Please design the shelf that carries the flight controller on a quadcopter. Measured from the hub centre, nose toward -y, it rests on four M2.5 spacers at (±58, -39) and (±20, 68), 14 mm above the hub.

The controller's M3 pattern is 45 x 45 mm, centred on (0, -3). It sits on soft dampers, each of which needs a 9 mm square opening turned 45 degrees. A protective cover stands above on three M3 posts at (0, -38) and (±14.5, 30). An aerial is fixed by two M2.5 screws at (±5.5, -33). Owners also strap a radio receiver somewhere at the side, with thin straps or ties up to 2.5 mm thick.

The load is only a few hundred grams of electronics, but the motors shake it. It's used outdoors, and we build 3,000 a year to a tight price.

The supports set the outline. The front pair is 116 mm apart and the rear pair only 40 mm, so the deck is a T: 124 mm wide in front, narrowing to a 47 mm tail, and 115 mm long. A full rectangle would carry idle sheet beside the tail.

With light loads and a tight price, 2 mm phenolic laminate is enough, routed in one set-up with outer corners of 3.5 mm.

Four 9 mm square eyes, turned 45 degrees and rounded 2 mm for the cutter, take the dampers. Along each side run two slots, 50 by 3 mm and 6 mm apart, so that a strap can go down one and up the other wherever the receiver suits. Shorter slots lie between the eyes. The spacers and the aerial's two screws get 2.9 mm holes and the cover posts 3.4 mm holes.

CAD program (build123d, mm):

```python
"""Deck."""

from build123d import *

SHEET = 2
ROUTED_R = 2  # corners of the damper eyes
SLOT_W = 3  # vents and strap slots
M3_HOLE = 3.4
M25_HOLE = 2.9
BOARD_PITCH = 45  # 45 x 45 mm M3 pattern of flight controllers and power boards
DECK_HALF_W, DECK_FRONT, DECK_BACK = 62, -43, 23
DECK_TAIL_HALF_W, DECK_TAIL, DECK_SHOULDER = 23.5, 72, (40, 33)
DECK_CORNER_R = 3.5
DECK_SPACERS = [(-58, -39), (58, -39), (20, 68), (-20, 68)]
DECK_BOARD_Y, DECK_EYE = -3, 9  # middle of the controller's pattern; side of its square eyes
DECK_SLOTS = [(58, -7, 50), (52, -7, 50), (20, DECK_BOARD_Y, 20), (14, DECK_BOARD_Y, 30)]  # x, y, length
DECK_AERIAL = (5.5, -33)
COVER_POSTS = [(0, -38), (14.5, 30), (-14.5, 30)]


def both_sides(points):
    """A closed outline from its right half."""
    return [*points, *((-x, y) for x, y in reversed(points) if x)]


with BuildPart() as deck:
    with BuildSketch() as outline:
        Polygon(*both_sides([(DECK_HALF_W, DECK_FRONT), (DECK_HALF_W, DECK_BACK), (DECK_SHOULDER[0], DECK_BACK),
                             (DECK_TAIL_HALF_W, DECK_SHOULDER[1]), (DECK_TAIL_HALF_W, DECK_TAIL)]), align=None)
        fillet(outline.vertices(), DECK_CORNER_R)
        for x, y, length in DECK_SLOTS:
            with Locations((x, y), (-x, y)):
                SlotOverall(length, SLOT_W, rotation=90, mode=Mode.SUBTRACT)
        with Locations((0, DECK_BOARD_Y)), GridLocations(BOARD_PITCH, BOARD_PITCH, 2, 2):  # eyes for the controller's dampers
            RectangleRounded(DECK_EYE, DECK_EYE, ROUTED_R, rotation=45, mode=Mode.SUBTRACT)
    extrude(amount=SHEET)
    with Locations(*DECK_SPACERS, *both_sides([DECK_AERIAL])):
        Hole(M25_HOLE / 2)
    with Locations(*COVER_POSTS):
        Hole(M3_HOLE / 2)

result = deck.part
```
